- Front wall of a benchtop coater's cabinet. It closes the front, steadies the deck's front edge and holds the operator's console.
- Datum: centre of the outer face; x sideways, y up, depth inward.
- Corner panels meet it at x = ±280. Each has M4 nuts at y = -107, 0 and 107, 16 deep.
- The base lies under y = -164 and a plastic deck over y = 164. Both have M4 threads at x = -230, 0 and 230, 16 deep. Warmth moves the deck by up to 0.6.
- A recessed console of 1.5 mm steel sheet sits behind the wall. Its mouth is 368 wide, from y = -107 to 99, and fingers press on its screen.
- All screws are driven from inside; none may show.
- Solvent splashes, daily wiping, 15 to 35 °C.
- 40 a year.

The panel must join four neighbours without a visible screw, so all its fixings lie in flanges turned inward. I fold it from 1.5 mm DC01, the console's own thickness, which makes the weld between them easy. Laser and press brake suit forty a year, and powder coat takes the wiping.

The face is 560 x 328 with a 25 deep flange on each side. The flanges stop 4 short of the corners, so they fold without meeting. Their holes lie 16 behind the face and are 5.5 for M4: that gives 0.75 each way, for the deck's 0.6 at the top edge and for stray folds at the other three.

The console's mouth is a plain 368 x 206 cut-out. It leaves 96 of sheet at each side, 57 below and 65 above, which the flanges stiffen. The console is welded from behind, so the front stays clean. Hands pass the edge of the opening, which can cut them if it stays as sharp as the laser leaves it, so its front edge is broken by 0.3 all round.

CAD program (build123d, mm):

```python
"""Front panel."""

from build123d import *

LOOSE_HOLE = 5.5  # for M4, where folds stray and the deck grows with warmth
CUT_EDGE_BREAK = 0.3  # on laser-cut edges that a hand meets
WALL_Z0 = 25
WALL_Z1 = 353
WALL_H, WALL_MID = WALL_Z1 - WALL_Z0, (WALL_Z0 + WALL_Z1) / 2
SHEET, FLANGE, RELIEF = 1.5, 25, 4
SEAM = 280
SCREW_IN = 16  # outer face to the screws in the flanges
SEAM_SCREWS = (-107, 0, 107)
FRONT_SCREWS = (-230, 0, 230)
RECESS_W, RECESS_Z, RECESS_DEPTH = 368, 82, 103
DOWN = (Align.CENTER, Align.CENTER, Align.MAX)
PX = (1, 0, 0)
PY = (0, 1, 0)
PZ = (0, 0, 1)
CUT = Mode.SUBTRACT


def at(x, y, z, way=PZ, x_dir=None):
    """A place whose z axis points along way."""
    return Plane((x, y, z), x_dir=x_dir or (PY if way[0] else PX), z_dir=way).location


def outline(points, plane=Plane.XY):
    """A closed outline; a third number rounds that corner."""
    with BuildSketch(plane) as sketch:
        Polygon(*[p[:2] for p in points], align=None)
        for x, y, radius in (p for p in points if len(p) > 2):
            fillet(sketch.vertices().sort_by_distance((x, y, 0))[0], radius)
    return sketch.sketch


def folded(points, t, plane=Plane.XY):
    """The section of a bent sheet that lies left of the path. A third number is that bend's inside radius, else t."""
    path = [Vector(*p[:2]) for p in points]
    ways = [(b - a).normalized() for a, b in zip(path, path[1:])]
    near, far = [], []
    for point, p, a, b in zip(points, path, ways[:1] + ways, ways + ways[-1:]):
        q = p + Vector(-a.Y - b.Y, a.X + b.X) * (t / (1 + a.dot(b)))
        inside, turn = (point[2] if len(point) > 2 else t), a.cross(b).Z
        near.append((p.X, p.Y, inside + t * (turn > 0)) if abs(turn) > 1e-6 else (p.X, p.Y))
        far.append((q.X, q.Y, inside + t * (turn < 0)) if abs(turn) > 1e-6 else (q.X, q.Y))
    return outline(near + far[::-1], plane)


def drill(places, d, depth):
    """Holes that go in at each place, against its z axis."""
    with Locations(*places):
        Cylinder(d / 2, depth, align=DOWN, mode=CUT)


def slab(x0, x1, y0, y1, z0, z1, radius=0, mode=Mode.ADD):
    """A block between those faces, with its upright edges rounded."""
    corners = [(x0, y0), (x1, y0), (x1, y1), (x0, y1)]
    extrude(outline([(*c, radius) if radius else c for c in corners], Plane.XY.offset(z0)), z1 - z0, dir=PZ, mode=mode)


def tray(x0, x1, half, depth, t, relief):
    """A sheet on z = 0 with four flanges folded up and its corners notched."""
    extrude(folded([(x0, depth), (x0, 0), (x1, 0), (x1, depth)], t, Plane.XZ), half - relief, both=True)
    extrude(folded([(-half, depth), (-half, 0), (half, 0), (half, depth)], t, Plane.YZ.offset(x0 + relief)), x1 - x0 - 2 * relief, dir=PX)


with BuildPart() as part:
    tray(-SEAM, SEAM, WALL_H / 2, FLANGE, SHEET, RELIEF)
    slab(-RECESS_W / 2, RECESS_W / 2, RECESS_Z - WALL_MID, RECESS_Z + 2 * RECESS_DEPTH - WALL_MID, 0, SHEET, mode=CUT)
    chamfer(part.faces().sort_by(Axis.Z)[0].inner_wires()[0].edges(), CUT_EDGE_BREAK)  # the opening's front edge
    drill([at(s * SEAM, y, SCREW_IN, (s, 0, 0)) for y in SEAM_SCREWS for s in (-1, 1)], LOOSE_HOLE, SHEET)
    drill([at(x, s * WALL_H / 2, SCREW_IN, (0, s, 0)) for x in FRONT_SCREWS for s in (-1, 1)], LOOSE_HOLE, SHEET)

result = part.part
```
